The curved neck of an animal figure has a central tube with twelve wire hoops round it. A member along the top must join the hoops and give the foam a line to be glued to.

- Tube centre line, from the neck's pivot, in mm: (0, 0, 0), (-130, 0, 0), (-440, 122, 52), (-893, -52, 368), (-1178, -584, 460), with bends of radius 200.
- The hoops are Ø5.5 steel wire, 100 mm in outside diameter, centred on the line and square to it. They stand every 120 mm, from 230 to 1,550 mm along it.
- The foam has a Ø112 bore on the same line.
- A hand may press with 150 N between two hoops.
- Outdoors under a sealed skin.
- Needed: 24 a year.

Between the hoops and the foam there are (112 − 100) / 2 = 6 mm, so a Ø6 rod fills the gap and touches both. Mild steel welds to the hoops and is painted with them.

Treated as a simple beam between two hoops, the hand gives 150 N × 120 mm / 4 = 4.5 N·m. Over 21 mm³ that is 212 MPa, under the 235 MPa yield. The real rod runs on over its neighbours and sees less.

The neck bends in several planes, so a copy of the tube's line would drift off the hoops. The rod keeps a constant 53 mm from the tube's centre line. Each bend radius is 200 mm, less or more by however far the rod lies inside or outside that bend. It starts 15 mm before the first hoop and ends 15 mm past the last, for the end welds.

Only its first straight lies exactly on top. Seen from the pivot, the rod is 16° round to the left after its first bend and 32° after its second, which is 28 mm aside. The bore is round, so the foam still meets it there.

The model, in build123d:

```python
"""Neck stringer top."""

import math
from build123d import *

NECK_CORNERS = [(0, 0, 0), (-130, 0, 0), (-440, 122, 52), (-893, -52, 368), (-1178, -584, 460)]
NECK_BEND = 200
NECK_BORE = 112
WIRE = 6
NECK_HOOPS = range(230, 1551, 120)
BITE = 0.04


def bent(corners, radius):
    """The centre line of a rod or tube, as straights and arcs in turn; radius is one for all corners, or one for each."""
    points = [Vector(c) for c in corners]
    radii = radius if isinstance(radius, list) else [radius] * len(points)
    edges, last = [], points[0]
    for a, b, c, r in zip(points, points[1:], points[2:], radii):
        u, v = (b - a).normalized(), (c - b).normalized()
        half = math.radians(u.get_angle(v)) / 2
        start, end = b - u * r * math.tan(half), b + v * r * math.tan(half)
        edges += [Edge.make_line(last, start), Edge.make_three_point_arc(start, b + (v - u).normalized() * r * (1 / math.cos(half) - 1), end)]
        last = end
    return edges + [Edge.make_line(last, points[-1])]


def along(line, s):
    """The plane across a centre line at length s: z runs along the line, x lies level and points left."""
    for edge in line:
        if s <= edge.length or edge is line[-1]:
            break
        s -= edge.length
    u = min(max(s / edge.length, 0), 1)
    way = edge % u
    return Plane(edge @ u + way * (s - u * edge.length), x_dir=Vector(0, 0, 1).cross(way), z_dir=way)


def trimmed(corners, radius, start, end):
    """The corners of a centre line that is cut short within its straights."""
    line = bent(corners, radius)
    lengths = [sum(edge.length for edge in line[:2 * k]) for k in range(1, len(corners) - 1)]
    return [along(line, start).origin, *(Vector(c) for c, s in zip(corners[1:], lengths) if start < s < end), along(line, end).origin]


def neck_stringer_line(turn):
    """A rod that keeps its distance from the beam through every bend, at an angle round it."""
    corners = trimmed(NECK_CORNERS, NECK_BEND, NECK_HOOPS[0] - 15, NECK_HOOPS[-1] + 15)
    ways = [(b - a).normalized() for a, b in zip(corners, corners[1:])]
    off = Vector(0, 0, 1).cross(ways[0]).normalized().rotate(Axis((0, 0, 0), ways[0]), turn) * ((NECK_BORE - WIRE) / 2 - BITE)
    points, radii = [corners[0] + off], []
    for corner, u, v in zip(corners[1:], ways, ways[1:]):
        points.append(corner + off - u * (off.dot(u + v) / u.dot(u + v)))
        radii.append(NECK_BEND - off.dot(u.cross(v).cross(u).normalized()))
        off = off.rotate(Axis((0, 0, 0), u.cross(v)), u.get_angle(v))
    return bent([*points, corners[-1] + off], radii)


NECK_STRINGERS = {"Neck stringer left": 0, "Neck stringer top": 90, "Neck stringer right": 180, "Neck stringer bottom": 270}
line = neck_stringer_line(NECK_STRINGERS["Neck stringer top"])
d = WIRE
wall = 0

with BuildPart() as part:
    with BuildSketch(Plane(line[0] @ 0, z_dir=line[0] % 0)):
        Circle(d / 2)
        if wall:
            Circle(d / 2 - wall, mode=Mode.SUBTRACT)
    sweep(path=Wire(line))

result = part.part
```
